- Backbone of a reception robot's body: it carries shelf, neck and head, and most of what the column holds.
- Datum: the middle of its foot, on a 4 mm deck; x to the left, y to the rear, in mm.
- M6 screws come up through the deck at (±33, ±13). The shelf lies 446 up and is bolted down in the same pattern.
- A front plate lies at y -20, with M4 screws at x ±15, heights 183 and 281.
- A rear bracket lies at y 20, with M4 screws at x ±15, heights 121 and 386, and two M3 pillars at x ±15, height 205.
- Screwdrivers must pass fore and aft at x ±47.
- Load: a 100 N tug by hand, 479 above the deck.
- 3,000 a year, indoors.

Eighteen screws in ends and faces need threads, and a plain tube has no metal for them. An extrusion can have it drawn in.

The section is a box of 80 x 40 mm with 2.5 mm walls. Each corner holds a port with a 5 mm bore, which is tapped M6 from both ends with no drilling. Behind each line of face screws a rib thickens the wall to 8 mm, enough for a full M4 thread. The 80 mm width leaves 7 mm to the screwdrivers' axis.

The tug gives 48 N m at the foot: 6 MPa even on the plain box's 7,900 mm³, so stiffness and threads set the section, not strength. The pull on each rear or front pair of foot screws comes to about 700 N a screw, which M6 carries. Each piece is sawn to 446 mm, drilled and tapped.

The model, in FreeCAD:

```python
"""Spine. The origin is on the floor under the robot's middle; the brief's datum, the middle of the foot, lies at (0, 5, 184)."""

import FreeCAD as App
import Part
from FreeCAD import Vector

UP = Vector(0, 0, 1)
DOWN = Vector(0, 0, -1)
FRONT = Vector(0, -1, 0)
REAR = Vector(0, 1, 0)
M3, M4, M6 = 3, 4, 6  # tapped holes
PITCH = {M3: 0.5, M4: 0.7, M6: 1}
PINHOLE_Z = 389
DECK_Z = 180
DECK_T = 4
DECK_TOP = DECK_Z + DECK_T
SPINE_W, SPINE_D, SPINE_Y, SPINE_WALL, SPINE_TOP = 80, 40, 5, 2.5, 630
SPINE_FRONT = SPINE_Y - SPINE_D / 2
SPINE_REAR = SPINE_Y + SPINE_D / 2
PORTS = ((33, SPINE_Y - 13), (33, SPINE_Y + 13))
RIB_X, RIB_W, RIB_H = 15, 9, 8
RESET_BOARD = (40, 22, 2 * RIB_X, 0)
REAR_FIXINGS, FRONT_FIXINGS = (305, 570), (367, 465)  # heights of the screws in the spine


def mirrored(points):
    """Each point and its twin on the other side."""
    return [(side * x, *rest) for x, *rest in points for side in (1, -1)]


def rod(start, way, length, d):
    """A round bar or hole of diameter d."""
    return Part.makeCylinder(d / 2, length, Vector(*start), way)


def grid(across, along, x=0, y=0):
    """The corners of a rectangle about a point, each once."""
    return list(dict.fromkeys((x + a * across / 2, y + b * along / 2) for b in (-1, 1) for a in (1, -1)))


def rounded_bar(x, y, width, depth, radius):
    """An upright bar about (x, y), as long as the spine, with rounded corners."""
    length = SPINE_TOP - DECK_TOP
    bar = Part.makeBox(width, depth, length, Vector(x - width / 2, y - depth / 2, DECK_TOP))
    return bar.makeFillet(radius, [e for e in bar.Edges if abs(e.Length - length) < 0.001])


def spine_profile():
    """A box with a screw port in each corner and a rib behind each line of screws."""
    outside = rounded_bar(0, SPINE_Y, SPINE_W, SPINE_D, 3)
    inside = rounded_bar(0, SPINE_Y, SPINE_W - 2 * SPINE_WALL, SPINE_D - 2 * SPINE_WALL, 1)
    ribs = [rounded_bar(x, y, RIB_W, RIB_H, 1.5) for x, y in grid(2 * RIB_X, SPINE_D - RIB_H, 0, SPINE_Y)]
    ports = [rounded_bar(x, y, 12, 12, 2) for x, y in mirrored(PORTS)]
    bores = [rod((x, y, DECK_TOP), UP, SPINE_TOP - DECK_TOP, M6 - PITCH[M6]) for x, y in mirrored(PORTS)]
    return outside.cut(inside).multiFuse(ribs + ports).removeSplitter().cut(bores)


def reset_screws():
    return grid(*RESET_BOARD[2:], 0, PINHOLE_Z)


def spine_threads():
    """Each tapped hole as start, way, size and depth."""
    ends = [((x, y, z), way, M6, 16) for x, y in mirrored(PORTS) for z, way in ((DECK_TOP, UP), (SPINE_TOP, DOWN))]
    faces = ((SPINE_FRONT, REAR, FRONT_FIXINGS), (SPINE_REAR, FRONT, REAR_FIXINGS))
    reset = [((x, SPINE_REAR, z), FRONT, M3, RIB_H) for x, z in reset_screws()]
    return ends + reset + [((x, y, z), way, M4, RIB_H) for y, way, heights in faces for z in heights for x in (RIB_X, -RIB_X)]


spine = spine_profile()
spine = spine.cut([rod(start, way, depth, size) for start, way, size, depth in spine_threads()])

result = spine.removeSplitter()
Part.show(result)
```
